Design the fixed plate that a motor brake's friction disc is pressed against, with 495 N on a ring of 70 to 85 mm diameter. It is screwed onto three posts at 47.5 mm radius, at 0°, 120° and 240°, with M4 countersunk screws. Seen from the disc, 0° is at the right and 90° at the top. Between the disc's face and a resin wall in front there are 5 mm, and at the top a resin boss comes closer, from 50 mm above the axis. The splined hub in the middle is 43 mm across. Three more screws, with 7 mm heads at 60°, 180° and 300° on the same radius, must pass the plate once the brake is assembled. It stands in a 116 mm bore, in dry lining dust, and 10,000 are made a year.

With 5 mm from disc to resin, a 4 mm plate leaves 1 mm free, so the screw heads have to sink flush; hence the 9 mm countersinks.

The plate is blanked from S235 and ground on both faces, as one of them is a friction surface. It is 96 mm across, which keeps it below the boss at the top, and only three ears of 7 mm radius reach out round the screws. The 52 mm bore clears the hub by 4.5 mm.

Each ear carries 165 N, about 8.7 mm from the lining's mean radius. Across the screw the ear is 14 mm wide, and the countersink takes up to 9 mm of that. Even if it went right through at that width, 5 x 4 mm would be left, and 165 × 8.7 / 13.3 = 108 MPa, under half of this steel's yield of 235 MPa.

Three round bites let the other screws pass. They stop at 43.4 mm radius, 0.9 mm outside the lining, so the friction face stays whole.

The part in CadQuery (millimetres):

```python
"""Brake plate."""

from math import cos, hypot, radians, sin
import cadquery as cq

CLEAR = {3: 3.4, 4: 4.5, 6: 6.6}
FIXED_T = 4
FIXED_D, FIXED_BORE, FIXED_EAR_R = 96, 52, 7
BRAKE_SCREW_R = 47.5
SPACER_ANGLES = (0, 120, 240)
YOKE_SCREW_ANGLES = (60, 180, 300)
NOTCH_W = 8.2
COUNTERSINK_D = 9


def polar(r, angle):
    return r * cos(radians(angle)), r * sin(radians(angle))


def on_circle(edge, radius):
    return abs(hypot(edge.Center().x, edge.Center().y) - radius) < 0.001


SPACERS = [polar(BRAKE_SCREW_R, a) for a in SPACER_ANGLES]


def brake_plate_blank():
    return (
        cq.Workplane("XY")
        .circle(FIXED_D / 2)
        .circle(FIXED_BORE / 2)
        .extrude(FIXED_T)
        .pushPoints(SPACERS)
        .circle(FIXED_EAR_R)
        .extrude(FIXED_T)
        .polarArray(BRAKE_SCREW_R + 2, YOKE_SCREW_ANGLES[0], 360, 3)  # the three other screws pass here
        .circle(NOTCH_W / 2 + 2)
        .cutThruAll()
        .edges("|Z")
        .filter(lambda e: on_circle(e, FIXED_D / 2))
        .fillet(2)
    )


result = (
    brake_plate_blank()
    .faces("<Z")
    .workplane(origin=(0, 0, 0))
    .pushPoints(SPACERS)
    .cskHole(CLEAR[4], COUNTERSINK_D, 90)
)
```
